Hang the wrist camera beside the gripper. Origin: the tool flange's centre, z toward the fingertips, x toward the camera.

The gripper's side plate has its outer face at x = 48, is 36 mm wide, and has M4 threads at z = 120 and 150 on its middle line. The open jaws reach out to x = 73, from z = 230 on.

The camera is 90 mm wide across y, 25 high, 25 deep and 72 g. It looks along z, with its axis at x = 103 and its back at z = 172, and has two M3 threads there, 45 mm apart. A plug enters its back between 35 and 43 mm from the middle and must stay free.

The lead's clip, with an M4 screw, goes on the +y side at x = 78, z = 118, and keeps tugs off the plug. Expect knocks from stems and damp air. Fifty a year.

It has to bridge from a side plate to a camera 55 mm further out, and carry a clip on the way. As a sintered PA12 print that is one piece, with no mould for fifty a year.

The shape is a box 36 mm wide, like the plate it sits on, with 5 mm walls and its outer side open. Through that opening a driver reaches the two M4 screws in the foot. The side walls run from z = 104 to 172 and step outward toward the front, so they back the camera's plate where it overhangs.

The front plate is 60 mm wide and 5 mm thick. It holds the 45 mm screw pitch and ends 30 mm from the middle, 5 mm short of the plug.

The clip's screw is undone at service, so it gets a heat-set insert in a 5 mm hole in the side wall. A slot of 14 × 5 mm runs through both side walls.

The part in CadQuery (millimetres):

```python
"""Camera mount."""

import cadquery as cq

CLEAR = {2: 2.4, 2.5: 2.9, 3: 3.4, 4: 4.5, 5: 5.5, 6: 6.6, 8: 9, 10: 11}
INSERT = (5, 4)  # M4 heat-set insert: diameter, length
CAMERA_SCREWS = 45
MOUNT_CLIP_AT = (78, 118)
CHEEK_T = 8
CHEEK_W = 36
HEAD_L = 80
MOUNT_Z, MOUNT_TOP, MOUNT_W, MOUNT_WALL, MOUNT_SCREWS_Z, WRIST_CAMERA_X = (104, 172), 118, 60, 5, (120, 150), 103
MOUNT_SLOT, MOUNT_SLOT_AT = (14, 5), (64, 160)

CHEEK_X = HEAD_L / 2

foot, (rear, front) = CHEEK_X + CHEEK_T, MOUNT_Z

body = (
    cq.Workplane("XZ")
    .polyline([
        (foot, rear),
        (MOUNT_TOP - 22, rear),
        (MOUNT_TOP - 22, front - 30),
        (MOUNT_TOP, front - 14),
        (MOUNT_TOP, front),
        (foot, front),
    ])
    .close()
    .extrude(CHEEK_W / 2, both=True)
)
cavity = cq.Workplane("XY", origin=(foot + MOUNT_WALL, 0, rear + MOUNT_WALL)).box(
    MOUNT_TOP, CHEEK_W - 2 * MOUNT_WALL, front - rear - 2 * MOUNT_WALL, centered=(False, True, False)
)

camera_plane = cq.Workplane("XY", origin=(WRIST_CAMERA_X, 0, front - MOUNT_WALL))
camera_plate = camera_plane.rect(2 * (MOUNT_TOP - WRIST_CAMERA_X), MOUNT_W).extrude(MOUNT_WALL)
camera_holes = (
    cq.Workplane("XY", origin=(WRIST_CAMERA_X, 0, front - MOUNT_WALL))
    .pushPoints([(0, CAMERA_SCREWS / 2), (0, -CAMERA_SCREWS / 2)])
    .circle(CLEAR[3] / 2)
    .extrude(MOUNT_WALL)
)

foot_holes = (
    cq.Workplane("YZ", origin=(foot, 0, 0))
    .pushPoints([(0, z) for z in MOUNT_SCREWS_Z])
    .circle(CLEAR[4] / 2)
    .extrude(MOUNT_WALL)
)
slot = cq.Workplane("XZ").center(*MOUNT_SLOT_AT).slot2D(*MOUNT_SLOT).extrude(CHEEK_W / 2, both=True)
clip_hole = (
    cq.Workplane("XZ", origin=(MOUNT_CLIP_AT[0], CHEEK_W / 2, MOUNT_CLIP_AT[1]))
    .circle(INSERT[0] / 2)
    .extrude(MOUNT_WALL)
)

result = (
    body.cut(cavity)
    .union(camera_plate)
    .cut(camera_holes)
    .cut(foot_holes)
    .cut(slot)
    .cut(clip_hole)
)
```
